Two hundred times a year we need the removable closure of a robot's cell bay, which also carries the rear caster. Positions are x behind the axle and z above the floor. The cell holder, 31.5 x 22 in section, ends at x = 42.05 and has its underside at z = 29.7; its lower cells, 14.3 in diameter at x = 18.7 and 33.9, hang down to z = 26.15. In front, a frame 20 wide has its underside at z = 23, its rear face at x = 9.95 and an M3 insert at x = 5.5; a motor bracket ends at x = -3. Above, a bracket's underside at z = 58.5 has a slot of 2.9 x 20.3, centred at x = 45.3 and 5.2 deep. The caster's housing has its top at z = 24.4, from a 45° bevel ending at x = 39.8, and an M3 screw at x = 43.8. Its ball, at x = 48, brings up to 34 N. A teacher takes the closure off with one tool and must lose no screw.

The bay lacks a rear wall and a floor, so one L closes both and comes off downward in one piece. A tenon 2.6 mm thick at its top enters the bracket's slot, and a single screw through the foot does the rest.

That screw must not get lost. A nylon washer on its thread sits in a 0.5 mm recess on top of the foot and keeps it there. The head is sunk but for 0.1 mm, with 3.1 mm of plastic between it and the recess.

The rear wall is 4.55 mm thick and ends at x = 46.6. The ball stands only 1.4 mm behind it, so its 34 N goes up the wall with little bending. The shoulder beside the tenon passes it on to the bracket.

The floor follows the cells with 0.4 mm of room, and its underside slopes down from the caster to the foot. The hollows for the cells leave no ledge at z = 29.7; only the rounded foot of the rear wall still bears the holder's rear edge. In front the holder can tip down until its lower cell has sunk by those 0.4 mm and lies on the floor, which only presses the cell into its bed. A 45° face against the housing's bevel stops the caster from turning on its one screw.

All this is one profile 20 mm wide. Printed in PETG on its side, wall, floor and tenon lie in the layers.

CAD program (build123d, mm):

```python
"""Caster post. An L that closes the cell bay from below: a tenon at its top, a screw through its foot. Drawn in its place."""

import math
from build123d import *

PLAY = 0.3  # between a printed face and what it takes
LEAD_IN = 0.4
SCREW_L = 10
HEAD_D = 5.5
CLEAR, PILOT, TIP_ROOM = 3.4, 2.5, 1
HEAD_ROOM = HEAD_D + 2 * PLAY
FLANGE_T = 3.6  # under the head of the foot's screw, washer recess included; the other 6.4 goes through the frame's insert, which is 6 long
KEEPER_T = 0.5
FIT = 0.1  # a side, where one piece locates another
WHEEL_D = 75
AXLE_Z = WHEEL_D / 2
BAR_TOP = 21
NOSE_H = 29
HOLDER_X, HOLDER_Z = 26.3, 40.7
HOLDER_W = 31.5
HOLDER_H = 22
HOLDER_R = 4
CELL_D = 14.3
CELL_X = 7.6
CELL_Z = 7.4
CRADLE_W = 20
CRADLE_BOTTOM, CRADLE_TOP = AXLE_Z - NOSE_H / 2, AXLE_Z + BAR_TOP
BAY_FRONT, BAY_REAR = HOLDER_X - HOLDER_W / 2 - 2 * PLAY, HOLDER_X + HOLDER_W / 2
CELL_ROOM, RIDGE_AT = 0.4, 12.4  # round each cell; ridges between the cells, measured from CELL_ROOM above the holder's middle
POST_REAR, POST_EDGE = 46.6, 1.4
TENON_T, TENON_H = 2.6, 4.6  # its top stands in the board bracket
FOOT_FRONT, FOOT_BOTTOM, FOOT_STEP = -2.4, AXLE_Z - BAR_TOP, 7
POST_SCREW_X, CUP_SCREW_X = 5.5, 43.8
CASTER_X = 48
CUP_D = 21.4
CUP_TOP = 24.4
CUP_BEVEL, CUP_FLANGE_T = 2.5, 4  # the bevel on its front clocks it on the post


def cell_bay():
    """The room for the holder's waist and its cells, seen from the side. The holder stands against the rear wall, and its lower cells can come to lie on the floor; its end walls stay outside."""
    with BuildSketch(mode=Mode.PRIVATE) as bay:
        with Locations(((BAY_FRONT + BAY_REAR) / 2, HOLDER_Z + PLAY)):
            RectangleRounded(BAY_REAR - BAY_FRONT, HOLDER_H + 2 * PLAY, HOLDER_R)
        with Locations((HOLDER_X, HOLDER_Z + CELL_ROOM)):
            Rectangle(2 * CELL_X, 2 * RIDGE_AT)
        with Locations((HOLDER_X, HOLDER_Z + CELL_ROOM / 2)):
            with GridLocations(2 * CELL_X, 2 * CELL_Z + CELL_ROOM, 2, 2):
                Circle(CELL_D / 2 + CELL_ROOM)
    return bay.sketch


bevel = CASTER_X - CUP_D / 2 + CUP_BEVEL - FIT
step, step_top, top = BAY_FRONT + FIT, CRADLE_BOTTOM + FOOT_STEP, CRADLE_TOP + TENON_H
outside = [(BAY_FRONT, FOOT_BOTTOM), (bevel - CUP_BEVEL, CUP_TOP - CUP_BEVEL), (bevel, CUP_TOP), (POST_REAR, CUP_TOP)]
with BuildPart() as post:
    with BuildSketch(Plane.XZ):
        Polygon((FOOT_FRONT, FOOT_BOTTOM), *outside, (POST_REAR, top), (POST_REAR - TENON_T, top), (POST_REAR - TENON_T, CRADLE_TOP), (BAY_REAR, CRADLE_TOP),
                (BAY_REAR, HOLDER_Z), (HOLDER_X, step_top), (step + LEAD_IN, step_top), (step, step_top - LEAD_IN), (step, CRADLE_BOTTOM), (FOOT_FRONT, CRADLE_BOTTOM), align=None)
        add(cell_bay(), mode=Mode.SUBTRACT)
    extrude(amount=CRADLE_W / 2, both=True)
    flanks = post.faces().filter_by(Plane.XZ).edges().filter_by(GeomType.LINE)
    chamfer([e for e in flanks if any(math.dist((v.X, v.Z), corner) < FIT for v in e.vertices() for corner in outside)], POST_EDGE)
    chamfer(post.faces().sort_by(Axis.Z)[-1].edges(), LEAD_IN)
    with Locations(Plane((POST_SCREW_X, 0, FOOT_BOTTOM), z_dir=(0, 0, -1))):
        CounterBoreHole(CLEAR / 2, HEAD_ROOM / 2, CRADLE_BOTTOM - FOOT_BOTTOM - FLANGE_T)
    with Locations((POST_SCREW_X, 0, CRADLE_BOTTOM)):  # the washer that keeps the screw in the foot
        Hole(HEAD_ROOM / 2, KEEPER_T)
    with Locations(Plane((CUP_SCREW_X, 0, CUP_TOP), z_dir=(0, 0, -1))):
        Hole(PILOT / 2, SCREW_L - CUP_FLANGE_T + TIP_ROOM)

result = post.part
```
